Rain must not get in between a robot's flat rear panel, 340 x 140 mm with 10 mm corners, and the plastic shell behind it, whose opening is 304 x 104 mm with the same corners. The panel is screwed down onto eight threaded inserts whose round heads, 10 mm across, stand 1 mm proud of the shell and so fix the gap. From the panel's centre they lie at ±53.3 and ±160 mm sideways and ±60 mm up and down. The panel comes off for service now and then, in temperatures from -20 to 40 °C. Make 50 a year of the seal that fills this gap.

The inserts' heads hold the gap at 1 mm, so I can choose the squeeze freely. I take EPDM sponge 1.5 mm thick, which is pressed by a third: enough to follow a moulded shell that isn't quite flat, and soft enough not to bow the panel between its screws.

The ring matches the panel outside and the opening inside, which makes it 18 mm wide. Eight holes of 11 mm clear the 10 mm heads, so the panel still stops on metal and the sponge is never crushed. Sponge remains on both sides of every hole, 4.5 mm outside and 2.5 mm inside.

It is cut flat from self-adhesive sheet and stuck to the panel, so it comes away with the panel at service and goes back in the same place.

CAD program (CadQuery, mm):

```python
"""Panel gasket."""

import cadquery as cq

SIDES = (1, -1)  # upper, lower row of screws
PANEL_W = 340
PANEL_H = 140
PANEL_LAP, PANEL_SCREW_INSET, PANEL_R = 18, 10, 10
SEAL_T = 1.5
NUT_HEAD_ROOM = 11
PANEL_SCREWS = [(k * (PANEL_W - 2 * PANEL_SCREW_INSET) / 6, e * (PANEL_H / 2 - PANEL_SCREW_INSET)) for k in (3, 1, -1, -3) for e in SIDES]


def plate(w, h, r):
    return cq.Workplane("XY").rect(w, h).extrude(SEAL_T).edges("|Z").fillet(r)


gasket = (
    plate(PANEL_W, PANEL_H, PANEL_R)
    .cut(plate(PANEL_W - 2 * PANEL_LAP, PANEL_H - 2 * PANEL_LAP, PANEL_R))
    .faces(">Z")
    .workplane(origin=(0, 0, 0))
    .pushPoints(PANEL_SCREWS)
    .hole(NUT_HEAD_ROOM)
)

result = gasket
```
